- The part closes the top of a drone's fuselage and leaves a hatchway for batteries and electronics.
- Coordinates: x from the centreline, y aft of the nose tip, z above the floor.
- Lower shell: joint at z 256; half widths 94 at y 120, 138 at y 400, 102 at y 800, 59 at y 1100. Nose cap at y 20, tail collar at y 1167.
- Hatch: y 285.5 to 889.5, continuing the hull's surface above z 347.5. A plywood coaming inside has its top at z 343.
- The batteries reach up to z 334.
- Wing tubes leave both sides in sleeves: 32 across at y 672, z 316, and 18 across at y 780, z 307.5. A cable bundle 21 wide leaves at y 733, z 311.
- Two fittings on the spine have 8 mm stems, at y 1104 and 1145.
- Inner ribs carry the wing loads. Rain falls on it.
- 120 a year, on simple tools.

Because the ribs hold the wing sleeves, the shell only has to keep its shape and keep out water. I form it in 1.5 mm ABS over a male tool, so that the face bonded to frames and coaming is the accurate one.

The hatchway takes away the crown over the batteries; what remains is highest at its front edge, at about z 384. The sides draw in slightly at the parting, for release.

The hatchway follows the hull's own outline at z 347.5, with 0.5 mm added at each side. The remaining edge therefore laps over the coaming and covers its plywood edge. The corners have a 1.5 mm radius, for the router.

The sleeves pass through holes of 32.5 and 18.5 mm, which leave 0.5 mm for alignment, since the ribs and not the skin should locate them. The cable hole is 25 mm and the stems have 8.2 mm.

The part in CadQuery (millimetres):

```python
"""Upper shell."""

import math
import cadquery as cq

SEAM = 0.09  # each half shell stands this far off its parting plane
GAP = 0.5  # round hatches and covers
ROUTER_R = 1.5
HULL = [(0, 6, 250, 262), (16, 24, 238, 275), (40, 45, 228, 289), (70, 68, 218, 307), (120, 94, 203, 332), (200, 119, 186, 362), (300, 134, 178, 387), (400, 138, 176, 399),
        (500, 134, 178, 401), (600, 126, 181, 397), (700, 115, 184, 389), (800, 102, 188, 379), (900, 88, 195, 369), (1000, 73, 204, 358), (1100, 59, 213, 347),
        (1200, 49, 220, 336), (1300, 42, 224, 326), (1400, 38, 227, 318), (1500, 36, 228, 312), (1600, 38, 228, 309), (1690, 40, 228, 308), (1750, 40, 228, 308)]
HULL_WALL, WATERLINE, THRUST_Z = 1.5, 256, 268
FULL_UP, FULL_DOWN, LEAN = 2.1, 2.4, 0.04  # fullness of the section above and below its widest line; its draft at the partings
NOSE_Y = 20
COLLAR_Y = 1167
TAIL_JOINT = 1185
ROUND_Y = 1600
BUTTON_Y = 1104
HEADING_Y = 1145
STEM_D = 8
HATCH_Y = (285, 890)
HATCH_Z = 346
HATCH_EDGE = HATCH_Z + 1.5
JOINERS = [(672, 316, 30), (780, 307.5, 16)]  # y, z, outside
ROOT_PLUG_Y, ROOT_PLUG_Z, ROOT_CABLE_D = 733, 311, 25


def sind(a):
    return math.sin(math.radians(a))


def cosd(a):
    return math.cos(math.radians(a))


def steps(a, b, count):
    return [a + (b - a) * k / (count - 1) for k in range(count)]


def faired(rows, stretch=lambda s: s):
    """A smooth function through a table: the first column gives the others."""
    knots = [stretch(row[0]) for row in rows]
    curves = [cq.Edge.makeSpline([cq.Vector(k, v, 0) for k, v in zip(knots, column)], parameters=knots) for column in list(zip(*rows))[1:]]
    return lambda s: [curve.positionAt(stretch(s), mode="parameter").y for curve in curves]


def smooth(points):
    """A spline through the points, evenly spaced in its parameter."""
    return cq.Edge.makeSpline([cq.Vector(p) for p in points], parameters=list(range(len(points))))


def quadrant(angle, fullness):
    """A point of the unit section, from the side (0) over the crown (90)."""
    c, s = abs(cosd(angle)), abs(sind(angle))
    r = (1 - LEAN) * (c ** fullness + s ** fullness) ** (-1 / fullness) + LEAN / (c + s)
    return r * cosd(angle), r * sind(angle)


def inset_row(table, s, inset):
    """Half width, bottom and top at s, moved in square to the surface."""
    slopes = [(b - a) / 0.2 for a, b in zip(table(s - 0.1), table(s + 0.1))]
    return [size + way * inset * math.hypot(1, slope) for size, slope, way in zip(table(s), slopes, (-1, 1, -1))]


def half_section(point):
    """The upper half of a section, run on with draft past both ends of its parting."""
    points = [point(a) for a in steps(0, 180, 13)]
    past = [points[k] + (points[k] - point(a)).normalized() * (points[k] - points[n]).Length for k, n, a in ((0, 1, 0.5), (-1, -2, 179.5))]
    return cq.Wire.assembleEdges([smooth([past[0], *points, past[1]]), cq.Edge.makeLine(past[1], past[0])])


hull_row = faired(HULL, lambda y: math.sqrt(y + 30))


def hull_point(y, angle, inset=0):
    w, belly, crown = inset_row(hull_row, y, inset)
    t = min(max((y - TAIL_JOINT) / (ROUND_Y - TAIL_JOINT), 0), 1)
    rounding = t * t * (3 - 2 * t)
    mid = WATERLINE + (THRUST_Z - WATERLINE) * rounding
    fullness, height = (FULL_UP, crown - mid) if sind(angle) > 0 else (FULL_DOWN, mid - belly)
    a, b = quadrant(angle, fullness + (2 - fullness) * rounding)
    return cq.Vector(w * a, y, mid + height * b)


def hull_at(y, z):
    """Half the hull's width at that height."""
    low, high = -90, 90
    for _ in range(24):
        angle = (low + high) / 2
        low, high = (angle, high) if hull_point(y, angle).z < z else (low, angle)
    return hull_point(y, low).x


def hull_place(y, angle):
    """On the skin: X aft, Z outward."""
    aft = hull_point(y + 1, angle) - hull_point(y - 1, angle)
    return cq.Plane(hull_point(y, angle), aft, aft.cross(hull_point(y, angle + 4) - hull_point(y, angle - 4)))


def hull_half(inset, y0, y1):
    count = max(round((y1 - y0) / 36), 7)
    sections = [half_section(lambda a: hull_point(s * s - 30, a, inset)) for s in steps(math.sqrt(y0 + 30), math.sqrt(y1 + 30), count)]
    return cq.Workplane(obj=cq.Solid.makeLoft(sections))


FUSELAGE_SPAN = (NOSE_Y - 5, COLLAR_Y + 14)


def hull_shell():
    bounds = (
        cq.Workplane("XY", origin=(-200, NOSE_Y + SEAM, WATERLINE + SEAM))
        .box(400, COLLAR_Y - NOSE_Y - 2 * SEAM, 500 - WATERLINE - SEAM, centered=False)
    )
    return hull_half(0, *FUSELAGE_SPAN).intersect(bounds).cut(hull_half(HULL_WALL, *FUSELAGE_SPAN))


def waterline(z, y0, y1, more=0):
    """One side of the plan outline of the hull at that height."""
    return smooth([(hull_at(y, z) + more, y) for y in steps(y0, y1, 13)])


def rounded_corner(side, end, inner, y, way, r):
    """The arc between the side and the straight end at y: its parameter on the side, the arc, its point on the end."""
    for _ in range(50):
        t = (end + inner) / 2
        on_side, along = side.positionAt(t, mode="parameter"), side.tangentAt(t, mode="parameter")
        centre = on_side + cq.Vector(-along.y, along.x, 0) * r
        end, inner = (t, inner) if (centre.y - y) * way < r else (end, t)
    on_end = cq.Vector(centre.x, y, 0)
    middle = centre + (on_side + on_end - centre * 2).normalized() * r
    return t, cq.Edge.makeThreePointArc(on_side, middle, on_end), on_end


def hatch_opening():
    y0, y1 = HATCH_Y
    side = waterline(HATCH_EDGE, y0, y1, GAP)
    t0, arc0, p0 = rounded_corner(side, 0, 1, y0, 1, ROUTER_R)
    t1, arc1, p1 = rounded_corner(side, 12, 11, y1, -1, ROUTER_R)
    half = [arc0, side.trim(t0, t1), arc1]
    ends = [cq.Edge.makeLine(p, cq.Vector(-p.x, p.y, 0)) for p in (p0, p1)]
    return cq.Wire.assembleEdges([*half, ends[1], *(edge.mirror("YZ") for edge in reversed(half)), ends[0]])


def make_upper_shell():
    shell = hull_shell()

    # hatch seam
    opening = hatch_opening().translate(cq.Vector(0, 0, HATCH_Z - 10))
    shell = shell.cut(cq.Workplane("XY").add(opening).toPending().extrude(100))

    for y in (BUTTON_Y, HEADING_Y):
        shell = shell.cut(cq.Workplane(hull_place(y, 90)).workplane(offset=0.05 + 2).circle((STEM_D + 0.2) / 2).extrude(-7))

    for y, z, d in [(y, z, d + 2.5) for y, z, d in JOINERS] + [(ROOT_PLUG_Y, ROOT_PLUG_Z, ROOT_CABLE_D)]:
        x = hull_at(y - d / 2, z - d / 2) + 2
        drill = cq.Workplane("YZ", origin=(x, y, z)).circle(d / 2).extrude(-45)
        shell = shell.cut(drill).cut(drill.mirror("YZ"))
    return shell


result = make_upper_shell()
```
